The bumpers of a tracked robot have a straight middle length, 27 mm high and 16 deep, with its ends mitred at 8 degrees; this piece carries the same outline on along each swept end. It lies on a steel tube 25 mm high that turns back 16 degrees at x = 192 from the robot's centre line, with 3.3 mm pilot holes 36 and 99 mm along from that bend for 4.2 mm tapping screws. It must cover the track, whose outer edge is at x = 311, take 983 N from a post near its tip, and leave a groove for a rubber edge. Yearly need: 400, outdoors.

A constant section with a groove is an extrusion, and 6063 extrudes cleanly and anodises well. The pieces are only sawn, drilled, tumbled and anodised.

The section is a lipped channel with 2 mm walls. Its 5 mm lips hold a rubber edge and leave a 17 mm mouth, through which a driver reaches the 8 mm screw heads inside. The screws pass through two 4.5 mm holes in the back, so nothing stands out in front.

One end is mitred at 8 degrees, half the sweep, to meet the middle length. The outer end is square. The back is 127.8 mm long and ends at x = 314.5, just past the track.

The steel tube behind takes the bending, so the channel only passes the blow on. If a post touches 20 mm of it, 983 N on the two 2 mm flanges is 12 MPa. The blow lands on the 5 mm lips, though, whose middles lie 1.5 mm inside those of the flanges, and this adds 55 MPa of bending. Together that is 67 MPa, well under the 170 MPa or so at which 6063-T6 yields.

The model, in build123d:

```python
"""Bumper wing. Here x runs along it from the tube's bend, not from the robot's centre line, and its front faces -y."""

import math
from build123d import *

BUMPER_BEND = 194
WING_L = 130
SWEEP = 16
CHANNEL_H = 27
CHANNEL_DEEP = 16
CHANNEL_WALL = 2
CHANNEL_LIP = 5
WING_SCREWS = (36, 99)
CHANNEL_BEND = BUMPER_BEND - CHANNEL_DEEP * math.tan(math.radians(SWEEP / 2))  # at the channel's back
FREE = {2.5: 2.9, 3: 3.4, 4: 4.5, 5: 5.5, 6: 6.6, 8: 9, 10: 11, 14: 14.5}  # clearance holes


def tan(degrees):
    return math.tan(math.radians(degrees))


WING_BACK = WING_L - (BUMPER_BEND - CHANNEL_BEND)


def channel_section():
    """A lipped channel for a rubber safety edge; its back lies on y = 0."""
    h, d, w, lip = CHANNEL_H / 2, -CHANNEL_DEEP, CHANNEL_WALL, CHANNEL_H / 2 - CHANNEL_LIP
    half = [(0, h), (d, h), (d, lip), (d + w, lip), (d + w, h - w), (-w, h - w)]
    return half + [(y, -z) for y, z in half[::-1]]


WING_HOLES = [(x, FREE[4]) for x in WING_SCREWS]
start = 0
end = WING_BACK
mitred = False
holes = WING_HOLES

with BuildPart() as length:
    with BuildSketch(Plane.YZ.offset(start - CHANNEL_DEEP)):
        Polygon(*channel_section(), align=None)
    extrude(amount=end - start + 2 * CHANNEL_DEEP, dir=(1, 0, 0))
    split(bisect_by=Plane((start, 0, 0), z_dir=(-1, tan(SWEEP / 2), 0)), keep=Keep.BOTTOM)
    split(bisect_by=Plane((end, 0, 0), z_dir=(1, tan(SWEEP / 2) * mitred, 0)), keep=Keep.BOTTOM)
    for x, d in holes:
        with Locations((x, 0)):
            Cylinder(d / 2, 3 * CHANNEL_WALL, rotation=(90, 0, 0), mode=Mode.SUBTRACT)

result = length.part
```
